The last hinged housing of a robot's wrist. It swings ±125° about the wrist axis and carries the tool reducer. Datum: wrist centre; y along the hinge to the left, z up, tool downward.

- Right: hinge reducer, face y −68, pilot 164, ten M8 on 181.
- Between: the fixed wrist head, 142 across, from y −38 to 43.
- Left: a steady bearing, 85 outside, from y 45 to 58.
- A vertical shaft at y 80 on two flanged bearings, 28 outside, with outer faces at z −29 and −120. A pair of mitre gears, each 52 across, drives it at the hinge line; a 52 mm pinion sits below it.
- Bottom, z −141: a 6 mm cover and the tool reducer, eight M8 at radius 83. A 116 mm gear turns above the cover.
- Top, z 56: a pressed cap, 58 across and 12 thick, with an M10 hole for grease.
- Also: two M5 for the cover, an M8 for equipment on the tower's left face, and a 6 mm gauge hole each in ring and barrel, to set the hinge and the tool's axis at zero.

The hinge gives 925 N m, 2.3 kN m at peak. The forearm's twist axis can load the housing sideways with as much. All gears run in grease. 500 a year.

The housing is a fork round the fixed head: a ring for the reducer on the right, a hollow tower for the gears on the left, and a barrel below that joins them. That shape is cast, in ductile iron because crashes end here. One core forms the fork's ring and its gap, whose faces have no draft, and another the barrel and tower.

The ring is 204 across, bored 164. The tower is 96 wide and reaches y 116. Its inner face, y 45, stands only 2 mm from the head, whose face is left as cast. A cast face can stray by about 1 mm, so two of them would use up the gap and might rub. The tower's inner face therefore has 3 mm of stock, and is turned to y 45, 150 across, together with the hinge's seats; the tool reaches it through the ring's bore. With only the head's face left to stray, about 1 mm stays free at worst. Below the turned circle the stock remains, at y 42. In use only the head's neck, 76 across, passes there, 4 mm away. At assembly the head must enter the fork from its open top: slid in along x, its face at y 43 would catch this stock by about 1 mm. The hinge's two seats are turned, so that reducer and steady bearing share one axis. Both seats of the vertical shaft are bored in one pass, with counterbores for the bearings' flanges.

The tool reducer's screws go through the cover into the barrel. At 2.3 kN m sideways the worst M8 is pulled with about 7.5 kN. Two reamed holes for 6 mm dowels place the cover, which sets the gears' centre distance.

The tower's top is bored 58, which is the way in for the shaft and its upper bearing. The pressed cap then closes it. Three M10 ports, with the one in the cap, let grease in and out.

The part in CadQuery (millimetres):

```python
"""Bending housing."""

import math
import cadquery as cq

PITCH = {5: 0.8, 8: 1.25, 10: 1.5}
TAP_DRILL = {5: 4.2, 8: 6.8, 10: 8.5}
CENTRE = [(0, 0)]


def polar(radius, angle):
    return radius * math.cos(math.radians(angle)), radius * math.sin(math.radians(angle))


def circle(d, count, first=0):
    return [polar(d / 2, first + 360 * k / count) for k in range(count)]


def radial(plane, z, angle, radius):
    """A plane at this radius from the axis that looks outward at this angle."""
    outward = plane.toWorldCoords((*polar(1, angle), 0)) - plane.origin
    return cq.Plane(plane.toWorldCoords((*polar(radius, angle), z)), plane.zDir, outward)


UP = cq.Plane((0, 0, 0), (1, 0, 0), (0, 0, 1))
LEFT = cq.Plane((0, 0, 0), (1, 0, 0), (0, 1, 0))
RIGHT = cq.Plane((0, 0, 0), (1, 0, 0), (0, -1, 0))
STOCK = 3  # on the castings' machined faces
LEAST_DRAFT = 1.2
SNUG = 0.004
J5_CASE_SPOTS = circle(181, 10, 18)
J6_CASE_SPOTS = [polar(83, a + b) for a in (0, 180) for b in (-54, -18, 18, 54)]
BEARINGS = {"F6902": (15, 28, 7), "6912": (60, 85, 13)}
BEARING_FLANGES = {"F6902": (30.5, 1.5)}
DISC_D, DISC_Y = 204, (-68, -42)
BARREL_D, BARREL_Z = 184, (-141, -80)
TOWER_X, TOWER_Y, TOWER_TOP = 48, (45, 116), 56
TOWER_EQUIPMENT_SPOT = (-24, -36)
LAY_Y = 80
LAY = cq.Plane((0, LAY_Y, 0), (1, 0, 0), (0, 0, 1))
HOUSING_GREASE = [
    (cq.Plane((-TOWER_X, LAY_Y, -10), (0, 1, 0), (-1, 0, 0)), 20),
    (cq.Plane((-TOWER_X, 86, -129), (0, 1, 0), (-1, 0, 0)), 22),
    (radial(UP, -131, 250, BARREL_D / 2), 31),
]
GEAR_COVER_SPOTS = [(-34, 100), (34, 100)]
GEAR_COVER_DOWELS = [(-83, 0), (83, 0)]
TOWER_BEARING = BEARINGS["6912"]
TOWER_SEAT_Y = TOWER_Y[0] + TOWER_BEARING[2]
LAY_BEARINGS_Z = (29, 120)


def outline(points):
    """A polygon; a third number at a corner rounds it."""
    corners = [p[:2] for p in points]
    sketch = cq.Sketch().polygon([*corners, corners[0]])
    for x, y, radius in (p for p in points if len(p) > 2):
        sketch = sketch.vertices(cq.selectors.NearestToPointSelector((x, y, 0))).fillet(radius).reset()
    return sketch


def oblong(x0, x1, y0, y1, radius):
    return [(x0, y0, radius), (x1, y0, radius), (x1, y1, radius), (x0, y1, radius)]


def spun(profile, plane=UP):
    """A solid of revolution about the plane's normal, from corners (diameter, z)."""
    side = cq.Plane(plane.origin, plane.xDir, plane.yDir * -1)
    section = outline([(d / 2, *rest) for d, *rest in profile])
    return cq.Workplane(side).placeSketch(section).revolve(360, (0, 0, 0), (0, 1, 0))


def prism(points, z0, z1):
    """An outline in X and Y, from z0 to z1."""
    return cq.Workplane("XY", origin=(0, 0, z0)).placeSketch(outline(points)).extrude(z1 - z0)


def wall(points, y0, y1):
    """An outline in X and Z, from y0 to y1."""
    return cq.Workplane("XZ", origin=(0, y0, 0)).placeSketch(outline(points)).extrude(y0 - y1)


def bored(plane, top, floor, d, lead=0):
    """A bore from top to floor, with a lead-in chamfer at the top."""
    mouth = [(d, top)]
    if lead:
        mouth = [(d + 2 * lead, top), (d, top + math.copysign(lead, floor - top))]
    return spun([(0, top), *mouth, (d, floor), (0, floor)], plane)


def drilled(plane, spots, z, way, steps, d):
    """Holes with steps (diameter, depth) and the point of a drill of diameter d."""
    profile, start = [(0, z)], 0
    for step_d, depth in steps:
        profile += [(step_d, z + way * start), (step_d, z + way * depth)]
        start = depth
    profile.append((0, z + way * (start + d / 2 / math.tan(math.radians(59)))))
    return [spun(profile, cq.Plane(plane.toWorldCoords((x, y, 0)), plane.xDir, plane.zDir)) for x, y in spots]


def tapped(plane, spots, z, way, m, thread, through=False):
    steps = [(m, thread)]
    if not through:
        steps.append((TAP_DRILL[m], thread + 3 * PITCH[m]))
    return drilled(plane, spots, z, way, steps, TAP_DRILL[m])


def reamed(plane, spots, z, way, d, depth):
    return drilled(plane, spots, z, way, [(d, depth)], d)


def zero_hole(plane, z, angle, radius):
    """With an axis at zero, a gauge's two pins enter such a hole in each of its links."""
    return reamed(radial(plane, z, angle, radius), CENTRE, 0, -1, 6, 9)


foot, top = BARREL_Z[0] - STOCK, BARREL_Z[1]

# As cast, with stock on the inner face. Its corners are round enough to stay blunt once that is turned.
inner = TOWER_Y[0] - STOCK
tower = prism(
    [(-TOWER_X, inner, 6), (TOWER_X, inner, 6), (TOWER_X, TOWER_Y[1] - 1, 22), (0, TOWER_Y[1]), (-TOWER_X, TOWER_Y[1] - 1, 22)],
    foot - 4, TOWER_TOP + 1,
).intersect(wall(
    [(-TOWER_X - 4, foot - 5), (TOWER_X + 4, foot - 5), (TOWER_X + 4, TOWER_TOP - 1, 21), (0, TOWER_TOP), (-TOWER_X - 4, TOWER_TOP - 1, 21)],
    0, 130,
))

# The disc's ends lean in from the parting, which passes through the axis
reach = 240
lean = reach * math.tan(math.radians(LEAST_DRAFT))
disc_ends = [(0, -73), (reach, -73 + lean), (reach, -lean), (0, 0), (-reach, -lean), (-reach, -73 + lean)]
disc = spun(
    [(0, DISC_Y[0] - 10), (DISC_D, DISC_Y[0] - 10), (DISC_D, DISC_Y[1], 8), (0, DISC_Y[1])], LEFT
).intersect(prism(disc_ends, -reach, reach))

cheeks = (
    cq.Workplane("YZ")
    .placeSketch(outline(oblong(DISC_Y[0] + 1, DISC_Y[1], -137, -58, 6)))
    .extrude(68, taper=LEAST_DRAFT)
    .faces(">X").edges().fillet(4)
)
cheeks = cheeks.union(cheeks.mirror("YZ"))

skin = (
    spun([(0, foot - 4), (BARREL_D, foot - 4), (BARREL_D, -118, 6), (84, top, 10), (0, top)])
    .cut(wall([(-60, -107.5), (0, -106), (60, -107.5), (60, top), (-60, top)], -100, DISC_Y[0] + 1))
    .union(disc)
    .union(cheeks)
    .union(tower)
    .cut(wall([(-100, foot), (0, foot - 2), (100, foot), (100, foot - 5), (-100, foot - 5)], -100, 130))
)

# In the ring, and in barrel and tower
rooms = [
    bored(LEFT, -101, -39, 158),
    spun([(0, -180), (124, -180), (122, -120, 4), (64, -97, 8), (0, -96)]),
    spun([(0, -180), (57, -180), (57, -120), (20, -119.5), (20, -106), (52, -104, 6), (52, -50, 6),
          (20, -48), (20, -26.5), (52, -26), (52, 100), (0, 100)], LAY),
    spun([(0, 20), (79, 20), (79, TOWER_SEAT_Y - STOCK), (50, TOWER_SEAT_Y - 2), (50, LAY_Y), (0, LAY_Y)], LEFT),
]

flats = [prism(oblong(-145, 100, -100, 122, 25), -146, -141)]

seats = [
    bored(LEFT, -73, -68, 205),
    bored(LEFT, -68, -40, 164, 1),
    bored(LEFT, TOWER_Y[0] - 5, TOWER_Y[0], 150),  # the tower's inner face, turned through the ring to clear the fixed head
    bored(LEFT, TOWER_Y[0], TOWER_SEAT_Y, TOWER_BEARING[1] - SNUG, 0.5),
    bored(LEFT, TOWER_SEAT_Y, TOWER_SEAT_Y + 1.5, 78),
    bored(LEFT, TOWER_SEAT_Y + 1.5, 70, 58),
    bored(LAY, TOWER_TOP, -25, 58, 0.5),
    bored(LAY, -25, -LAY_BEARINGS_Z[0], 58),
    *(bored(LAY, -z, way * BEARING_FLANGES["F6902"][1] - z, 32) for z, way in zip(LAY_BEARINGS_Z, (-1, 1))),
    bored(LAY, -LAY_BEARINGS_Z[1], 3 - LAY_BEARINGS_Z[0], BEARINGS["F6902"][1] - SNUG),  # both seats in one pass; the bearings' flanges lie in counterbores
]

holes = [
    *tapped(LEFT, J5_CASE_SPOTS, -68, 1, 8, 16),
    *tapped(UP, J6_CASE_SPOTS, -141, 1, 8, 15),
    *tapped(UP, GEAR_COVER_SPOTS, -141, 1, 5, 10),
    *reamed(UP, GEAR_COVER_DOWELS, -141, 1, 6, 9),
    *tapped(RIGHT, [TOWER_EQUIPMENT_SPOT], -TOWER_Y[1], 1, 8, 8),
    *(hole for side, depth in HOUSING_GREASE for hole in tapped(side, CENTRE, 0, -1, 10, depth, True)),
    *zero_hole(LEFT, -59, 36, DISC_D / 2),
    *zero_hole(UP, -132, 270, BARREL_D / 2),
]

piece = skin
for tool in [*rooms, *flats, *seats, *holes]:
    piece = piece.cut(tool)

result = piece
```
